A pneumatic gripper has two of these sliding jaws, and the user's finger bolts on top. Sizes in mm for the closed right jaw: X from the gripper's middle, heights from the jaw's underside.

- It slides 11 outward in a channel 13.2 wide whose top edge is at 5.5.
- Each side runs on six 3 mm balls, a row 18.3 long, centred at Y ±6.3, height 2.5. The row shifts 5.5 along the jaw.
- A 1 mm plate closes each end, on two M2.5 screws 5.7 apart at height 3.5. The opposite jaw mirrors this one, so keep the body of the jaw at least 1.2 from the middle.
- A lever tip, 5.9 across and 4 thick, drives it both ways at X 11, its centre between 0.7 and 1.9 high.
- Finger: two M5 13.5 apart, 4 mm key between.
- Load: 250 N at 20 above the top, 600 N at worst.
- 6,000 a year.

The row of balls sets the length: 18.3 mm plus 5.5 of shift is 23.8, so the jaw is 24.3 mm. It starts 1.25 mm from the middle, which leaves 0.5 between the two inner plates.

The balls need hard tracks. The jaw is milled from 420 bar, vacuum hardened, then ground on top and in the raceways. These are gothic arches that touch each ball at 45°, so one row resists both lifting and pressing.

The lever's pocket is 6 mm long, giving the tip 0.1 mm of play, and 6.5 deep, which clears it by 1.7 at the top of its arc. It lies 2.4 mm inward of the jaw's centre, where the tip is. A height of 18.5 mm keeps about 2 mm of steel between the pocket and the drilled M5 holes.

CAD program (CadQuery, mm):

```python
"""Jaw. The right jaw; the left one is the same piece turned round. X runs outward from the jaw's own centre, 13.4 from the gripper's middle."""

import math
import cadquery as cq

DRILL_POINT = 118
EDGE, EDGE_BREAK, ROOT_R = 0.3, 0.2, 0.5  # chamfers, and the radius at the foot of walls in hardened steel
BODY_H = 77
JAW_STROKE = 11
SHAFT_X = 16.5
GUIDE_H = 10.5
TRACK_DEPTH = 6
BALL_D = 3
RACE_Y, RACE_Z = 6.3, 7.5  # the line of the balls' centres, from the guide's underside
RACE_R, RACE_ANGLE = 0.52 * BALL_D, 45  # the flanks of a gothic arch, and where they touch the balls
JAW_L, JAW_W, JAW_H, JAW_GAP, JAW_FLOAT = 24.3, 12, 18.5, 2.5, 0.5
JAW_X = (JAW_GAP + JAW_L) / 2
JAW_Z = BODY_H + GUIDE_H - TRACK_DEPTH + JAW_FLOAT
JAW_RACE_Z = BODY_H + RACE_Z - JAW_Z
KEY_W, KEY_DEPTH, FINGER_HOLE_PITCH = 4, 4, 13.5
FINGER_HOLE = dict(d=5, depth=8, drill=4.2, drill_depth=9.5, mouth=5.3)  # M5
SOCKET_L, SOCKET_W, SOCKET_DEPTH, SOCKET_R = 6, 7.2, 6.5, 1.6  # takes the lever's tip
SOCKET_X = SHAFT_X - JAW_STROKE / 2 - JAW_X
PLATE_H = 7
PLATE_HOLE_PITCH = 5.7
PLATE_SCREW_HOLE = dict(d=2.5, depth=4.8, drill=2.05, drill_depth=5.6, mouth=3.6)
SIDES = (1, -1)


def point_length(d):
    return d / 2 / math.tan(math.radians(DRILL_POINT / 2))


def drilled(d, depth, drill, drill_depth, mouth):
    """The room that a countersunk, drilled and tapped or reamed hole takes, down from z = 0."""
    return (
        cq.Workplane("XZ")
        .polyline([
            (0, 0),
            (mouth / 2, 0),
            (d / 2, -(mouth - d) / 2),
            (d / 2, -depth),
            (drill / 2, -depth),
            (drill / 2, -drill_depth),
            (0, -drill_depth - point_length(drill)),
        ])
        .close()
        .revolve(360, (0, 0, 0), (0, 1, 0))
    )


def raceways(z, length, way):
    """The two ball tracks along X, with a lead-in at each end. Their roots point outward (way 1) or inward (way -1) from the balls' centres."""
    shift = way * (RACE_R - BALL_D / 2)
    angle = math.radians(RACE_ANGLE)
    flanks = [  # each flank's centre lies beyond the ball's
        cq.Workplane("YZ")
        .moveTo(RACE_Y - shift * math.cos(angle), z - side * shift * math.sin(angle))
        .circle(RACE_R)
        .extrude(length / 2, both=True)
        for side in SIDES
    ]
    track = flanks[0].intersect(flanks[1])
    for end in SIDES:
        lead_in = cq.Solid.makeCone(
            BALL_D / 2 + EDGE,
            BALL_D / 2 - EDGE,
            2 * EDGE,
            cq.Vector(end * length / 2, RACE_Y, z),
            cq.Vector(-end, 0, 0),
        )
        track = track.union(cq.Workplane(obj=lead_in))
    return track.mirror("XZ", union=True)


jaw = (
    cq.Workplane("XY")
    .box(JAW_L, JAW_W, JAW_H, centered=(True, True, False))
    .edges("|Z")
    .chamfer(EDGE)
    .faces(">Z")
    .edges()
    .chamfer(EDGE_BREAK)
)

# the finger's key slot and threads
jaw = jaw.cut(
    cq.Workplane("XY", origin=(0, 0, JAW_H)).rect(KEY_W, JAW_W).extrude(-KEY_DEPTH)
)
for side in SIDES:
    jaw = jaw.cut(drilled(**FINGER_HOLE).translate((side * FINGER_HOLE_PITCH / 2, 0, JAW_H)))

jaw = jaw.cut(raceways(JAW_RACE_Z, JAW_L, -1))

# socket for the lever's tip
socket = (
    cq.Workplane("XY", origin=(SOCKET_X, 0, 0))
    .rect(SOCKET_L, SOCKET_W)
    .extrude(SOCKET_DEPTH)
    .edges("|Z")
    .fillet(SOCKET_R)
    .faces(">Z")
    .edges()
    .fillet(ROOT_R)
)
jaw = (
    jaw.cut(socket)
    .faces("<Z")
    .edges(
        cq.selectors.BoxSelector(
            (SOCKET_X - SOCKET_L / 2 - EDGE, -SOCKET_W / 2 - EDGE, -EDGE),
            (SOCKET_X + SOCKET_L / 2 + EDGE, SOCKET_W / 2 + EDGE, EDGE),
        )
    )
    .chamfer(EDGE)
)

for end in SIDES:
    screw_hole = drilled(**PLATE_SCREW_HOLE).rotate((0, 0, 0), (0, 1, 0), end * 90)
    for side in SIDES:
        jaw = jaw.cut(
            screw_hole.translate((end * JAW_L / 2, side * PLATE_HOLE_PITCH / 2, PLATE_H / 2))
        )

result = jaw
```
